A cabinet door's handle turns a latch plate through 90°. The plate is only 4 mm thick, and its seat on the handle's shaft would soon be hammered loose. Give that seat more length; 200 a year.

The shaft is 16 mm round stainless bar with two flats 12 mm apart. The plate sits on the flats with 0.2 mm play, and its rear face is the datum. Behind it the shaft runs on for 32.5 mm. Its M16 thread begins 8 mm behind the datum and takes a locking nut, 24 mm across flats and 19.6 mm high, which must tighten against the new part.

Two 10 mm latch rods are hooked into the plate, 30 mm above and below the shaft's axis.

Reckon with a pull of 200 N at the handle's end, 182 mm from the axis: 36 N m. The place is damp but sheltered from rain.

The torque reaches the plate through two flats, each about 10.6 mm wide, and presses on half of each. On 4 mm of plate alone the edge pressure would be about 1.5 x 36,400 / (5.3² x 4) = 490 MPa, far past the yield of 304. A hub of 10 mm, of which 8 mm lies on plain shaft, makes the seat 12 mm long and brings this down to about 160 MPa.

Under 8 mm the nut would run out of thread before it tightened. Over 12.9 mm the shaft would end inside the nut. Ten leaves 2.9 mm showing.

The hub is 30 mm across, which carries the nut's 27.7 mm corners and stays 10 mm clear of the rods. Its hole repeats the plate's, 16.2 mm with flats 12.2 apart.

It is laser cut from 10 mm stainless 304 and welded to the plate on a mandrel, which lines up the two holes.

The model, in build123d:

```python
"""Latch hub. Lengthens the latch plate's seat on the handle's flats; the two are welded on a mandrel."""

from build123d import *

SLIP = 0.2  # play of a cut hole or slot on what it keys
HANDLE_D = 16
HANDLE_FLATS = 12
LATCH_HUB_D = 30
LATCH_HUB_T = 10
UP = (Align.CENTER, Align.CENTER, Align.MIN)


def double_d(d, flats, plane=Plane.XY):
    with BuildSketch(plane) as sketch:
        Circle(d / 2)
        Rectangle(flats, d + 1, mode=Mode.INTERSECT)
    return sketch.sketch


with BuildPart() as p:
    Cylinder(LATCH_HUB_D / 2, LATCH_HUB_T, align=UP)
    extrude(double_d(HANDLE_D + SLIP, HANDLE_FLATS + SLIP), LATCH_HUB_T, mode=Mode.SUBTRACT)

result = p.part
```
